This shaft joins a gear reducer to one driven wheel of a 44 kg outdoor robot and carries the wheel. All distances run outward from the reducer's front face, in mm.

- Reducer face: a centring collar 50 in diameter stands 3 out from it.
- Reducer shaft: 14 in diameter, ending at 32, with a key 5 wide from 7 to 29 that stands 2 proud.
- Two ball bearings, 25 × 47 × 12, at 12 to 24 and 40 to 52, with a spacer between. A lock nut M25 × 1.5, 7 thick, clamps them from the reducer's side.
- A lip seal for a 32 journal runs at 56 to 62.
- The wheel's hub seats at 75 and is centred on a diameter of 44. Six M4 screws and two 4 mm pins, all on a circle of 31, come in from outside.
- Torque: 17 N·m lasting, 35 N·m peak, both ways.
- Wheel load: 160 N at 46.5, three times that in jolts.
- Road water reaches the seal.
- Quantity: 300 a year.

Water at the seal calls for stainless, and 303 turns well, so the shaft is turned from bar with its flange in one piece.

Diameters rise outward: thread M25, bearing seats 25, seal journal 32, flange 44. Everything therefore slides on from the reducer's end, and the step at 52 is the shoulder against which the nut clamps the bearings. The seal's lip has to climb that step too. A 0.5 chamfer would start at 31 in diameter, 2 more than a lip for a 32 journal needs, and the lip could catch and tear. So a smooth lead-in rises from 29 to 32 at 25° to the axis, 3.2 long, and is rounded into the journal. With its rounding it ends 0.6 short of the seal, and it leaves the bearing a shoulder of 29.

The 14 mm bore and its keyway run right through, so the keyway can be broached in one pass. Left open, they would also be a way round the seal: water that creeps past the pins and screws into the hub's joint could run down the keyway to the bearings and the reducer. So once the reducer's shaft is in, the outer 10 mm of bore and keyway are degreased and filled flush with sealant. The reducer's shaft ends 43 short of the flange's face, so a plug of soft foam goes in first and keeps the sealant from sinking into the gap. The sealant is a two-part one, because one that cures from the air would stay soft at that depth. It cures before the hub goes on, so the wheel can come off later without opening it. At 35 N·m the key carries 35 / 0.007 = 5000 N on 22 × 2 mm, or 114 MPa. Torsion in the 23 mm relief behind the thread is at most about 17 MPa before the keyway's effect.

The flange is 12 thick, which holds threads 8 deep without breaking through. Two reamed holes take the pins. These carry the torque if the screws slip: 35 / 0.0155 / 2 = 1130 N each, 90 MPa in shear.

The model, in CadQuery:

```python
"""Wheel shaft. Hollow and keyed for the reducer's shaft.

z runs outward along the axle from the robot's middle; the reducer's front face is at z = 172.
"""

import math
import cadquery as cq

PITCH = {2.5: 0.45, 3: 0.5, 4: 0.7, 5: 0.8, 6: 1.0}
DOWEL_HOLE = 3.97
LEAD_IN = 0.5
HUB_PCD = 31
MOTOR_SHAFT = 14
REDUCER_KEY = 5
WHEEL_BEARING = (25, 47, 12, 32)  # 6005: bore, outside, width, inner ring
WHEEL_BEARING_X, WHEEL_SPACER = 184, 16
HOUSING_END = WHEEL_BEARING_X + 2 * WHEEL_BEARING[2] + WHEEL_SPACER + 2
WHEEL_SEAL = (32, 42, 6)
SEAL_LEAD_D, SEAL_LEAD_ANGLE = 29, 25  # lead-in for the seal's lip: its small end, and its angle to the axis
SHAFT_START, SHAFT_FLANGE_D, SHAFT_FLANGE_X = 176, 44, (235, 247)


def turned(profile):
    """An (r, z) outline revolved about z."""
    return cq.Workplane("XZ").polyline(profile).close().revolve(360, (0, 0, 0), (0, 1, 0))


def tapped_hole(thread, depth):
    """A blind thread: the tap drill goes two pitches further and ends in its point."""
    core, end = (thread - PITCH[thread]) / 2, depth + 2 * PITCH[thread]
    return turned([(0, 0), (thread / 2, 0), (thread / 2, -depth), (core, -depth), (core, -end), (0, -end - core * math.tan(math.radians(20)))])


bore, seat, seal, flange = MOTOR_SHAFT / 2, WHEEL_BEARING[0] / 2, WHEEL_SEAL[0] / 2, SHAFT_FLANGE_D / 2
shoulder, (f0, f1) = HOUSING_END - 2, SHAFT_FLANGE_X
lead_end = shoulder + (WHEEL_SEAL[0] - SEAL_LEAD_D) / 2 / math.tan(math.radians(SEAL_LEAD_ANGLE))

shaft = turned([
    (bore, SHAFT_START + LEAD_IN), (bore + LEAD_IN, SHAFT_START),
    (seat - 1, SHAFT_START), (seat, SHAFT_START + 1),
    (seat, WHEEL_BEARING_X - 1), (seat - 1, WHEEL_BEARING_X - 1),
    (seat - 1, WHEEL_BEARING_X + 1.5), (seat - 0.4, WHEEL_BEARING_X + 1.5), (seat, WHEEL_BEARING_X + 1.9),
    (seat, shoulder), (SEAL_LEAD_D / 2, shoulder), (seal, lead_end), (seal, f0),
    (flange - LEAD_IN, f0), (flange, f0 + LEAD_IN),
    (flange, f1 - LEAD_IN), (flange - LEAD_IN, f1),
    (bore + LEAD_IN, f1), (bore, f1 - LEAD_IN),
])

# both ends of the seal's seat
shaft = shaft.edges("%CIRCLE").filter(lambda e: abs(e.radius() - seal) < 1e-4).fillet(1)

keyway = cq.Workplane(origin=(0, 0, SHAFT_START)).box(bore + 2.3, REDUCER_KEY, f1 - SHAFT_START, centered=(False, True, False))
shaft = shaft.cut(keyway)  # its outer 10 mm and the bore's are filled with sealant before the hub goes on

hub_face = cq.Workplane("XY", origin=(0, 0, f1))
screw_hole = tapped_hole(4, 8).val()
hub_screws = hub_face.polarArray(HUB_PCD / 2, 30, 360, 6).eachpoint(lambda loc: screw_hole.moved(loc), True)
hub_dowels = hub_face.polarArray(HUB_PCD / 2, 60, 360, 2).circle(DOWEL_HOLE / 2).extrude(-9)

result = shaft.cut(hub_screws).cut(hub_dowels)
```
